Please design the lid that closes the recess in the outer face of the robot's lower arm. Three core holes open into that recess, and metal dust and oil mist must stay out of them. The arm is a closed box without the lid, so it carries no load beyond its own weight in fast moves.

Take the recess's lower rear corner as zero. The recess is 96 mm wide, 292 mm long and 11.5 mm deep at its edge, with 14 mm corners. Four M6 threads come in through its long walls, two on each side, 7 mm below the face and at 52 and 242 mm along.

The flat land round it is 15 mm wide at both sides. At the lower end it is 21 mm long at the rear and 49 at the front; at the upper end, 24 and 43. Beyond lie another cover and a step. Fitters take the lid off now and then.

The lid has to locate itself, stay tight in fast moves and come off with a hex key. It is sand-cast in A356, since it rides on a moving arm, and milled on its inside, where it meets the arm.

A lip 11 mm deep plugs into the recess with 0.1 mm of play all round, so the screws needn't locate anything. The four M6 are cone-pointed set screws that stand in countersinks in the lip. These countersinks sit 0.3 mm nearer to the joint face than the threads do, so tightening the cones pulls the lid down onto the arm. Nothing breaks the outer face.

The lip's wall is about 6 mm, enough to hold the countersinks. Behind the face the lid is hollowed to 5 mm. Its outline slants at both ends to follow the land, and its edge stands 7 mm proud with 3° of draft.

Bare metal on bare metal would let oil mist creep through the joint and along the four threads. So the lid is fitted with an unbroken 2 mm bead of non-hardening, oil-resistant sealant on the joint face round the lip, and with low-strength liquid thread locker on the screws, which seals their threads and still lets a hex key turn them. Each time the lid has been off, fitters wipe off the old sealant, brush the old locker out of the threads and renew both.

Mist could also reach the core holes from behind: the 8 mm hole for the shoulder's setting pin, in the arm's inner wall, opens into the same box. The arm's designer is asked to shut it with a rubber plug that comes out only for setting.

The part in build123d (millimetres):

```python
"""Beam cover.

In the finished lid x points to the arm's front, y up the arm and z out of it. The recess's lower rear corner is at x = -16, y = 178.
At each fitting the joint face, z = 0, gets a bead of sealant round the lip, and the screws get liquid thread locker.
"""

import math
from functools import cache
from typing import NamedTuple
from build123d import *

ARM_FRONT = 100
ARM_REAR = -36
ARM_FACE = -190
ARM_RECESS = (-16, 80, 178, 470)
BEAM_COVER = [(-29, 160, 4), (94, 130, 4), (94, 508, 4), (-29, 489, 4)]
LIP_DEPTH, LIP_WALL, LIP_PLAY, COVER_WALL = 11, 6, 0.1, 4  # covers plug in by a lip
CONE_SEATS, CONE_DRAW = {4: (3.6, 1.6), 6: (5.4, 2.5)}, 0.3  # in a lip, for each size of set screw: countersink and drill; their offset
PITCH = {3: 0.5, 4: 0.7, 5: 0.8, 6: 1, 8: 1.25, 10: 1.5, 12: 1.75, 16: 2}
DRILL_POINT, JIG_POINT = 140, 118
FRONT = (1, 0, 0)
BACK = (-1, 0, 0)
FAR = (0, 1, 0)
UP = (0, 0, 1)
ORIGIN = (0, 0, 0)


def plan(z):
    return Plane.XY.offset(z)


def side(y):
    """Sketch plane across y: x and z, looking from the near side."""
    return Plane.XZ.offset(-y)


def facing(at, way):
    """The plane through a point whose normal is way."""
    across = Vector(FAR if abs(way[0]) > 0.99 else FRONT)
    return Plane(at, across - Vector(way) * across.dot(Vector(way)), way)


def outline(points, inset=0):
    """A polygon through (u, v) or (u, v, corner radius), drawn smaller by inset."""
    with BuildSketch() as sketch:
        Polygon(*[p[:2] for p in points], align=None)
        if inset:
            offset(amount=-inset, kind=Kind.INTERSECTION)
        for u, v, *radius in points:
            if radius:
                fillet(sketch.vertices().sort_by_distance((u, v, 0))[0], max(radius[0] - inset, min(radius[0], 3)))
    return sketch.sketch


def oblong(u0, u1, v0, v1, radius=0):
    return outline([(u, v, radius) if radius else (u, v) for u, v in ((u0, v0), (u1, v0), (u1, v1), (u0, v1))])


def lip_of(u0, u1, v0, v1, radius, inset):
    return oblong(u0 + inset, u1 - inset, v0 + inset, v1 - inset, radius - inset)


def prism(sketch, plane, height, draft=0, edge=0):
    """A sketch extruded from a plane (against its normal if height is negative), with draft and a rounded far edge."""
    with BuildPart() as lump:
        extrude([f if f.normal_at().Z > 0 else -f for f in sketch.faces()], abs(height), taper=draft)
        if edge:
            fillet(lump.faces().sort_by(Axis.Z)[-1].edges(), edge)
    return plane * (lump.part if height > 0 else lump.part.mirror(Plane.XY))


def pad(sketch, plane, height, draft=0, edge=0, mode=Mode.ADD):
    return add(prism(sketch, plane, height, draft, edge), mode=mode)


def recess(sketch, plane, height, draft=0, edge=0):
    return pad(sketch, plane, height, draft, edge, Mode.SUBTRACT)


@cache
def revolved(profile):
    with BuildPart() as lump:
        with BuildSketch(Plane.XZ):
            add(outline(profile))
        revolve(axis=Axis.Z)
    return lump.part


class Holes(NamedTuple):
    """Like holes. kind: drill, ream or tap; head: a counterbore (d, depth) or a countersink (d,); over: metal above the mouth;
    jig: made with a twist drill in a jig."""
    name: str
    at: list
    way: tuple
    kind: str
    d: float
    depth: float
    through: bool = False
    head: tuple = ()
    over: float = 0
    jig: bool = False

    @property
    def worked(self):
        """How deep the last tool cuts at its full diameter."""
        return self.depth + self.through * (2 * PITCH[self.d] + 0.2 if self.kind == "tap" else 1)

    @property
    def drilled(self):
        """Diameter and full depth of the drilled hole."""
        if self.kind == "tap":
            return round(self.d - PITCH[self.d], 1), self.worked + 2 * PITCH[self.d]
        return (round(self.d - 0.3, 1), self.worked + (not self.jig)) if self.kind == "ream" else (self.d, self.worked)

    def cuts(self):
        (d, depth), top = self.drilled, self.over + 1
        mouth = [(self.d / 2, top)]
        if self.head:
            r, sunk = self.head[0] / 2, self.head[1:]
            mouth = [(r, top), (r, -sunk[0]), (self.d / 2, -sunk[0])] if sunk else [(r, top), (r, 0), (self.d / 2, self.d / 2 - r)]
        shank = [(self.d / 2, -self.worked)] * (d < self.d) + [(d / 2, -self.worked)] * (depth > self.worked)
        point = depth + d / 2 / math.tan(math.radians((JIG_POINT if self.jig else DRILL_POINT) / 2))
        tool = revolved(((0, top), *mouth, *shank, (d / 2, -depth), (0, -point)))
        return [facing(p, self.way) * tool for p in self.at]

    def threads(self):
        return [{"male": False, "d": self.d, "pitch": PITCH[self.d], "from": list(p), "to": list(Vector(p) - Vector(self.way) * self.depth)} for p in self.at]


def tapped(name, at, way, size, depth, **more):
    return Holes(name, at, way, "tap", size, depth, **more)


def machine(*features):
    """Cuts the seats, pockets and notches, then the holes."""
    for drilled in (False, True):
        if cuts := [cut for feature in features if isinstance(feature, Holes) == drilled for cut in feature.cuts()]:
            add(cuts, mode=Mode.SUBTRACT)


def cone_seats(threads, face):
    """The countersinks in the lip of a cover that lies on face. They stand nearer to it than the set screws, whose cones so draw the cover down."""
    seats = []
    for holes in threads:
        (mouth, d), way = CONE_SEATS[holes.d], face.to_local_coords(face.origin + Vector(holes.way))
        on_lip = [face.to_local_coords(Vector(at)) - way * (holes.depth + LIP_PLAY) + Vector(UP) * CONE_DRAW for at in holes.at]
        seats.append(Holes("cone seats", [tuple(at) for at in on_lip], tuple(way), "drill", d, holes.d / 2, head=(mouth,), jig=True))
    return seats


BEAM_COVER_THREADS = [tapped("beam cover", [(x, ARM_FACE + 7, z) for z in (230, 420)], way, 6, 19, through=True) for x, way in ((ARM_FRONT - 1, FRONT), (ARM_REAR + 1, BACK))]


class Cover(NamedTuple):
    """A cast cover: its joint face is z = 0, its lip lies below."""
    face: Sketch
    height: float
    draft: float
    edge: float
    lip: Sketch
    lip_depth: float
    hollow: Sketch
    seats: list


BEAM_PANEL = Cover(outline(BEAM_COVER), 7, 3, 1.5, lip_of(*ARM_RECESS, 14, LIP_PLAY), LIP_DEPTH, lip_of(*ARM_RECESS, 14, LIP_WALL),
                   cone_seats(BEAM_COVER_THREADS, side(ARM_FACE)))


def arm_cover(cover):
    with BuildPart() as part:
        pad(cover.face, plan(0), cover.height, cover.draft, cover.edge)
        pad(cover.lip, plan(0), -cover.lip_depth)
        chamfer(part.faces().sort_by(Axis.Z)[0].edges(), 0.5)
        recess(cover.hollow, plan(-cover.lip_depth), cover.lip_depth + cover.height - COVER_WALL - 1, 3, 3)
    return part.part


def point(place, at=ORIGIN):
    return list((place * Pos(*at)).position)


body = arm_cover(BEAM_PANEL)
cover = BEAM_PANEL

with BuildPart() as part:
    add(body)
    machine(*cover.seats)

result = part.part
```
